We need the upper half of a clamp that holds a small gearmotor in a notch of a robot's deck. Datum: deck surface under the motor's axis, x across the motor, y along it, z up.

- The axis lies at z 3.4. The can is 10 high and 12 wide, with sides of radius 6.
- A soft pad, 6 x 11 x 1.5, sits on top of the can and must be squeezed to 1.0.
- Two pegs of 2.3 rise 1.2 from the deck at x ±19. Their distance and yours may differ by 0.3.
- Two M2 screws come down at x ±14.5, heads 4 x 1.6, into nuts below. Wheel load and motor stall together pull up to 6 N on one.
- A USB plug passes at z 2.8 beyond x 19 on one side.
- Along y there is room for 7 each way.

Indoor use. Forty a year.

The part has to seat on the deck every time, whatever the can measures. So the arch clears the can by 0.45 all round and only the pad touches it. A pocket 6.5 wide in the crown leaves the pad its 1.0, with a wall of 1.0 above, which makes the height 10.4.

Forty a year don't pay for a mould, so it is sintered in PA12. It is printed standing on its side, so that the saddle's curve lies in the layers.

The feet are 2.5 thick to pass under the plug. The print strays by 0.25, so a foot comes out at 2.75 at most and clears the plug by 0.05; a foot of 2.7 could stand 0.15 into the plug's way. At 2.5 the feet still sink the heads by 0.1 and leave 0.9 over the pegs' sockets. Bores of 4.5 sink the screw heads and leave 0.8 under them, ample for 6 N. For the pegs there is one round socket of 2.5 and one slot of 2.5 x 2.9: the first places the bracket, and the second only stops it turning and takes up the difference in distance. Both are 1.6 deep, so a peg never bottoms. Along the motor the bracket is 12.7 wide.

The part in FreeCAD (millimetres):

```python
"""Motor bracket."""

import math
import FreeCAD as App
import Part
from FreeCAD import Vector

BOARD_T = 1.6
BOARD_Z = 16  # underside above the floor
DECK_Z = BOARD_Z + BOARD_T
PRINTED_CLEAR, PRINTED_PLAY = 2.4, 0.25  # sintered nylon strays by 0.25
PEG_HOLE = 2.5
WHEEL_D = 42
AXLE_Z = WHEEL_D / 2
LEAD_IN = 0.4
MOTOR_W = 12
MOTOR_H = 10
BRACKET_L = 42.5
BRACKET_W = 12.7
BRACKET_H = 10.4  # leaves a wall of 1 over the pad
SADDLE_R, SADDLE_BLEND, FOOT_T, FOOT_R = 8.5, 3, 2.5, 0.9  # a foot printed 0.25 too thick still passes under the plug at 2.8
BRACKET_HOLES, BRACKET_BORE = 29, 4.5
FOOT_FLOOR = 0.8  # under the sunk screw head
SADDLE_PLAY = 0.45  # round the can: more than print and board stray together, so that the feet always seat
MOTOR_PAD = (6, 11)
MOTOR_PAD_ROOM = 1
PEGS_APART = 38
PEG_SOCKET_DEEP = 1.6
PEG_SLOT_L = 2.9  # the second socket is a slot, which takes up what the pegs' distance strays
BRACKET_SCREWS = [(s * BRACKET_HOLES / 2, 0) for s in (-1, 1)]
BRACKET_PEGS = [(s * PEGS_APART / 2, 0) for s in (-1, 1)]

axle = AXLE_Z - DECK_Z


def arched_prism(r, low, high, lines_low, lines_high, width):
    """Prism along Y: an arc of radius r round the axle on each side, from height low to high, joined by lines."""
    y = -width / 2
    x_low = math.sqrt(max(r**2 - (low - axle) ** 2, 0))
    x_high = math.sqrt(r**2 - (high - axle) ** 2)
    mid = (low + high) / 2
    x_mid = math.sqrt(r**2 - (mid - axle) ** 2)
    right = Part.Arc(Vector(x_low, y, low), Vector(x_mid, y, mid), Vector(x_high, y, high)).toShape()
    left = Part.Arc(Vector(-x_high, y, high), Vector(-x_mid, y, mid), Vector(-x_low, y, low)).toShape()
    top = Part.makePolygon([Vector(x, y, z) for x, z in [(x_high, high)] + lines_high + [(-x_high, high)]])
    bottom = Part.makePolygon([Vector(x, y, z) for x, z in [(-x_low, low)] + lines_low + [(x_low, low)]])
    wire = Part.Wire([right] + top.Edges + [left] + bottom.Edges)
    return Part.Face(wire).extrude(Vector(0, width, 0))


half_l = BRACKET_L / 2
bracket = arched_prism(
    SADDLE_R, FOOT_T, BRACKET_H,
    [(-half_l, FOOT_T), (-half_l, 0), (half_l, 0), (half_l, FOOT_T)],
    [],
    BRACKET_W,
)
along_y = [e for e in bracket.Edges if abs(e.CenterOfMass.y) < 1e-4]
bracket = bracket.makeFillet(SADDLE_BLEND, [e for e in along_y if e.CenterOfMass.z > BRACKET_H - 0.01])
along_y = [e for e in bracket.Edges if abs(e.CenterOfMass.y) < 1e-4]
bracket = bracket.makeFillet(
    FOOT_R, [e for e in along_y if abs(e.CenterOfMass.x) > BRACKET_HOLES / 2 and e.CenterOfMass.z > 0.01]
)

# arch over the N20 can, with a flat crown for the pad
can_r = MOTOR_W / 2 + SADDLE_PLAY
pad_x = MOTOR_PAD[0] / 2 + PRINTED_PLAY
pad_z = axle + MOTOR_H / 2 + MOTOR_PAD_ROOM
arch = arched_prism(
    can_r, axle, axle + MOTOR_H / 2 + SADDLE_PLAY,
    [(-can_r, -1), (can_r, -1)],
    [
        (pad_x, axle + MOTOR_H / 2 + SADDLE_PLAY),
        (pad_x, pad_z),
        (-pad_x, pad_z),
        (-pad_x, axle + MOTOR_H / 2 + SADDLE_PLAY),
    ],
    2 * BRACKET_W,
)
bracket = bracket.cut(arch).removeSplitter()
mouth = [
    e for e in bracket.Edges
    if abs(e.CenterOfMass.y) < 1e-4 and abs(e.CenterOfMass.z) < 1e-4 and abs(e.CenterOfMass.x) < SADDLE_R
]
bracket = bracket.makeChamfer(LEAD_IN, mouth)

cuts = []
for x, y in BRACKET_SCREWS:
    cuts.append(Part.makeCylinder(PRINTED_CLEAR / 2, FOOT_T + 2, Vector(x, y, -1)))
    cuts.append(Part.makeCylinder(BRACKET_BORE / 2, FOOT_T - FOOT_FLOOR + 1, Vector(x, y, FOOT_FLOOR)))

# a round socket places the bracket on the deck's pegs, and a slot clocks it
x, y = BRACKET_PEGS[0]
cuts.append(Part.makeCylinder(PEG_HOLE / 2, PEG_SOCKET_DEEP + 1, Vector(x, y, -1)))
x, y = BRACKET_PEGS[1]
r = PEG_HOLE / 2
d = (PEG_SLOT_L - PEG_HOLE) / 2
slot = Part.Wire([
    Part.LineSegment(Vector(x - d, y - r, -1), Vector(x + d, y - r, -1)).toShape(),
    Part.Arc(Vector(x + d, y - r, -1), Vector(x + d + r, y, -1), Vector(x + d, y + r, -1)).toShape(),
    Part.LineSegment(Vector(x + d, y + r, -1), Vector(x - d, y + r, -1)).toShape(),
    Part.Arc(Vector(x - d, y + r, -1), Vector(x - d - r, y, -1), Vector(x - d, y - r, -1)).toShape(),
])
cuts.append(Part.Face(slot).extrude(Vector(0, 0, PEG_SOCKET_DEEP + 1)))

for tool in cuts:
    bracket = bracket.cut(tool)

result = bracket.removeSplitter()
Part.show(result)
```
